Two arms swing rods across a wafer cassette's mouth, so that no wafer slides out. Each arm needs an upright shaft that joins it to its drive lever and swings through 58°.

Heights are in mm from the top of the beam that carries the shaft:
- Two flanged plastic bushes, bore 6: -23 to -15 and -7 to 1.
- Lever, hub 14 across: -28.1 to -23.1.
- Arm: 16 to 36, fitted last, from above. A loose spacer, bore 6.1, fills the gap under it.
- Lever and arm are bored 6, with parallel 2.5 cross holes at half their height for spring pins.
- A moving plate passes below, its top at -32.

If one arm jams, its lever takes the air cylinder's whole 100 N, sideways, at height -68 and 51.5 from the shaft's axis. The shaft runs dry beside open wafers, in ISO class 2 air. Make 40 a year.

A jammed arm decides the material. The 100 N act 42.4 mm below the lever's cross hole, where about 8 mm³ of section modulus is left. If that section takes all the bending, it sees 100 x 42.4 / 8 = 530 MPa, and torque adds to that. 17-4PH, bought already aged, yields at about 1,000 MPa; 303 would bend. It also needs no coating that could shed particles.

The shaft is turned to 5.97 mm, which gives 0.03 mm of play in the bushes. A head at its foot, 16 mm across and 3 mm thick, seats the lever's hub with the cross holes in line, and clears the moving plate by 0.9 mm. Above the head the diameter stays the same, so that everything slides on.

The cross holes are 51.6 mm apart, which leaves 0.1 mm of end play over the bushes. One jig drills both, because any twist between them would misalign the arm.

The model, in CadQuery:

```python
"""Arm shaft."""

import cadquery as cq

PORT_PLANE = 162
DOOR_T = 19
DOOR_Z = PORT_PLANE - DOOR_T
BRACKET_H = 22
SHAFT_HEAD_D = 16
SHAFT_HEAD_T = 3
CROSS_PIN_D = 2.5
BRACKET_Z = DOOR_Z - BRACKET_H
SHAFT_D = 6
ARM_LEVER_T = 5
ARM_LEVER_Z = BRACKET_Z - 1.1 - ARM_LEVER_T
ARM_Z = 159
ARM_H = 20

lever, arm = ARM_LEVER_Z - DOOR_Z, ARM_Z - DOOR_Z

head = (
    cq.Workplane("XY", origin=(0, 0, lever - SHAFT_HEAD_T))
    .circle(SHAFT_HEAD_D / 2)
    .extrude(SHAFT_HEAD_T)
)

shaft = (
    cq.Workplane("XY", origin=(0, 0, lever))
    .circle((SHAFT_D - 0.03) / 2)
    .extrude(arm + ARM_H - lever)
    .union(head)
    .faces("<Z or >Z")
    .edges()
    .chamfer(0.3)
)

cross_pins = (
    cq.Workplane("YZ")
    .pushPoints([(0, lever + ARM_LEVER_T / 2), (0, arm + ARM_H / 2)])
    .circle(CROSS_PIN_D / 2)
    .extrude(SHAFT_D, both=True)
)

result = shaft.cut(cross_pins)
```
